This fitting joins a fuse tube's open end to the folding joint that drops it. Datum: the tube's axis and the mouth plane; "down" is toward the hinge.

- Tube: 27 mm outside, ending 3 mm before the mouth. Gas leaves a 17.5 mm bore; don't obstruct it. A 4 mm radial pin 9.5 mm before the mouth keys the tube. Looking out through the mouth, it enters from the right, 48° up from crosswise.
- Joint pin: 6 mm, crosswise, 28 mm down, 18 mm before the mouth, 28 mm grip. The mating body leaves room for lugs from 8.2 mm off the mid-plane outward. The lugs reach 7.5 mm either side of the pin's axis. The joint folds 65°, where their edges away from the mouth meet that body and stop it.
- That body stops against this part 24.5 mm down, on strips 8.5 to 13.5 mm off the mid-plane. Opening blow: 10 kN, estimated.
- Two hooks, within 8.1 mm of the mid-plane, swing about an axis 48 mm down and 16 mm past the mouth. They hold this part about 30 mm down, near the mouth, with under 100 N, and must slip off even when dry.
- Outdoors; 20,000 a year.

A sleeve, two lugs, a stop and a catch in one piece call for a casting. Investment-cast aluminium bronze is strong and weathers bare. The tube bore, pin holes and mouth are machined.

The sleeve is 32 mm outside and 41 mm long, bored 27.2 mm for epoxy. A 3 mm lip covers the tube's end and is open to 19 mm, wider than the gas bore.

Each lug is 5.5 mm thick, with a 7.5 mm radius round a 6.1 mm hole. Half the 10 kN blow gives 5,000/(6 × 5.5) = 152 MPa of bearing. The stop is 7 mm long, so its two 5 mm strips have 70 mm² and see 143 MPa.

The catch is a small toe in the middle, between the stop's strips. Its face lies about 35° off the hooks' path, so they slide off at any friction below 0.7. A countersunk radial hole takes the key pin.

The part in CadQuery (millimetres):

```python
"""Lower ferrule."""

import math

import cadquery as cq

TUBE_Y = 164
TUBE_D = 27
BORE = 17.5
BOND = 0.1
MOUTH_X = 197
FERRULE_D = 32
LOWER_L = 41
LOWER_LIP = 3
KEY_D, KEY_L, KEY_TILT, KEY_SINK, KEY_X = 4, 5, 48, 6, (-93, 187.5)  # a radial spring pin keys the ferrule to the tube's wall; the second KEY_X is its place
HINGE = (213, 116)
TOGGLE = (-34, 20)
LUG_R = 7.5
LUG_IN = 8.5
LUG_OUT = 14
PIN_HOLE = 6.1
WALL_TOP = 23.5
WALL_IN = 8.5
TOE = [(-19, 17.2), (-15, 17.8)]  # the face of the catch, 35 degrees off the path of the hooks, so that they slip even when dry


def key_seat(x):
    """Where a ferrule's pin enters, Z pointing out."""
    tilt = math.radians(KEY_TILT)
    out = cq.Vector(0, math.sin(tilt), math.cos(tilt))
    return cq.Plane(origin=cq.Vector(x, 0, 0) + out * (FERRULE_D / 2), xDir=(1, 0, 0), normal=out)


def from_mouth(x, y):
    return HINGE[0] + x - MOUTH_X, HINGE[1] + y - TUBE_Y


(x, y), (back, stop) = from_mouth(*TOGGLE), from_mouth(TOE[0][0] - 4, WALL_TOP)

# pad and toggle stop
pad = (
    cq.Workplane("XY")
    .polyline([(x - LUG_R, -7), (x - LUG_R, -16.5), (back, -16.5), (back, stop), (0, stop), (0, -7)])
    .close()
    .extrude(LUG_OUT)
)

lug = (
    cq.Workplane("XY", origin=(0, 0, LUG_IN))
    .moveTo(x - LUG_R, y + 12)
    .lineTo(x - LUG_R, y)
    .threePointArc((x, y - LUG_R), (x + LUG_R, y))
    .lineTo(x + LUG_R, y + 12)
    .close()
    .extrude(LUG_OUT - LUG_IN)
)

catch = [(TOE[0][0] - 4, WALL_TOP), (TOE[0][0] - 4, 13), (TOE[1][0], 13), TOE[1], TOE[0], (TOE[0][0], WALL_TOP)]
catch_face = (
    cq.Sketch()
    .polygon([from_mouth(*p) for p in catch + catch[:1]])
    .vertices("<X and <Y")
    .fillet(1)
    .reset()
    .vertices(">X and <Y")
    .fillet(2)
    .reset()
)
hook = cq.Workplane("XY").placeSketch(catch_face).extrude(WALL_IN - 0.3)

barrel = (
    cq.Workplane("YZ")
    .circle(FERRULE_D / 2)
    .extrude(-LOWER_L)
    .faces("<X")
    .edges()
    .fillet(0.8)
    .faces(">X")
    .edges()
    .fillet(1.5)
)

socket = cq.Workplane("YZ", origin=(-LOWER_LIP, 0, 0)).circle(TUBE_D / 2 + BOND).extrude(-LOWER_L)
bore = cq.Workplane("YZ").circle((BORE + 1.5) / 2).extrude(100, both=True)
pin_hole = cq.Workplane("XY").center(x, y).circle(PIN_HOLE / 2).extrude(100, both=True)

ferrule = (
    pad.union(lug)
    .union(hook)
    .mirror("XY", union=True)
    .union(barrel)
    .cut(socket)
    .cut(bore)
    .cut(pin_hole)
)

# the pin's countersunk hole through the wall
result = (
    ferrule.copyWorkplane(cq.Workplane(key_seat(KEY_X[1] - MOUTH_X)))
    .pushPoints([(0, 0)])
    .cskHole(KEY_D, KEY_SINK, 90, depth=KEY_L)
)
```
